Close the underside of a robot's cast base against dust and splashed water. A loose turn of the cable harness rests above the opening and must not hang through it.

The opening is round, about Ø306, and centred on the robot's turning axis. Round it the casting has a machined recess, Ø316, whose face lies 6 mm above the floor. Four bosses, 16 mm wide, reach from the wall into the opening as far as radius 138, level with that face. Each has an M4 thread at radius 146, at 45° to the base's main axes. Nothing may touch the floor, screw heads included, because the base must sit on its own feet.

The cover carries only the cables. It goes on before the robot is anchored and is hardly ever removed. Protection is IP54, and 400 are needed a year.

With only the cables to carry, a flat disc is enough. It is laser-cut from 2 mm S235, with no bends or tooling, and powder-coated against damp from the floor.

The Ø314 disc has 1 mm of play all round in the recess and overlaps the opening's edge by about 4 mm. That narrow land takes a bead of liquid gasket, so no separate seal is needed on a joint that is seldom opened. The screw holes lie inside this bead, so each gets a ring of the same gasket round it, on its boss.

Four 4.5 mm holes at radius 146 match the threads. The plate's underside lies 4 mm above the floor. M4 button heads are 2.2 mm high and leave 1.8 mm, so plain holes will do and the thin sheet needs no countersinks.

CAD program (CadQuery, mm):

```python
"""Floor plate. z = 0 is its underside, 4 mm above the floor; the origin is on the robot's turning axis."""

import math
import cadquery as cq

CLEAR = {3: 3.4, 4: 4.5, 5: 5.5, 6: 6.6, 8: 9, 10: 11, 12: 13.5}


def polar(r, angle, about=(0, 0)):
    return about[0] + r * math.cos(math.radians(angle)), about[1] + r * math.sin(math.radians(angle))


def circle_of(d, count, start=0, about=(0, 0)):
    return [polar(d / 2, start + 360 * k / count, about) for k in range(count)]


PLATE_SCREW = 4
FLOOR_PLATE_D = 314
FLOOR_PLATE_T = 2
FLOOR_SCREW_R = 146
FLOOR_SCREWS = circle_of(2 * FLOOR_SCREW_R, 4, 45)

plate = (
    cq.Workplane("XY")
    .circle(FLOOR_PLATE_D / 2)
    .pushPoints(FLOOR_SCREWS)
    .circle(CLEAR[PLATE_SCREW] / 2)
    .extrude(FLOOR_PLATE_T)
)

result = plate
```
